Under the chassis of a pipe-welding carriage a clamp slide runs in a pocket that is open below. We need the piece that closes the pocket and carries the slide's lower sliding pad.

Take the pad's centre as datum, x along the slide. The pad is 48 x 48 x 1 mm, is glued on, and lies inside the pocket. The pocket is 50 mm wide as far as x = +30.5; a channel 28 mm wide runs on from there to the chassis's edge. On both sides of it the chassis has a flat underside from y = 25 to 71 mm and from x = -16 to +35, which can take threads. When the band is clamped, the slide tilts and presses the pad away from the chassis with about 1.8 kN. There is 25 mm of free height below. Expect rain, grit and spatter. We build 300 a year.

The load pulls this piece off the chassis, so it works as a strip hung between screws on either side of the pocket. I put four M4 screws at y = ±32, just outside the pocket's edge, to keep the span at 64 mm.

With 1.8 kN spread over the pad, the middle sees 900 N x (32 - 12) mm = 18 N m. A plate 63 mm wide and 3 mm thick then carries about 190 MPa, taken as simply supported. Stainless 304 yields at about 210. The real margin is better, because the plate runs on to y = ±71 and bears on the chassis beyond the screws.

The 63 mm reach from x = -32 to +31, so they hold the whole pad and reach past the wide part of the pocket. Stainless sheet needs no coating against rain. A flat outline with 3 mm corners and four 4.5 mm holes is laser-cut complete, and the sheet's own surface is good enough to glue the pad to.

The model, in CadQuery:

```python
"""Keeper plate. The pad's centre is at (43, 0, -15.5) here, and the pad is glued to the upper face, at z = -16."""

import cadquery as cq

BLOCK_LEFT, BLOCK_Y, BLOCK_BOTTOM = 13, 71, -16
CLEARANCE = {3: 3.4, 4: 4.5, 5: 5.5, 6: 6.6, 8: 9}
KEEPER_SCREWS = [(x, y) for x in (36, 58) for y in (-32, 32)]

result = (
    cq.Workplane("XY", origin=(BLOCK_LEFT - 2, -BLOCK_Y, BLOCK_BOTTOM - 3))
    .box(74 - (BLOCK_LEFT - 2), 2 * BLOCK_Y, 3, centered=False)
    .edges("|Z")
    .fillet(3)
    .faces(">Z")
    .workplane(origin=(0, 0, 0))
    .pushPoints(KEEPER_SCREWS)
    .hole(CLEARANCE[4])
)
```
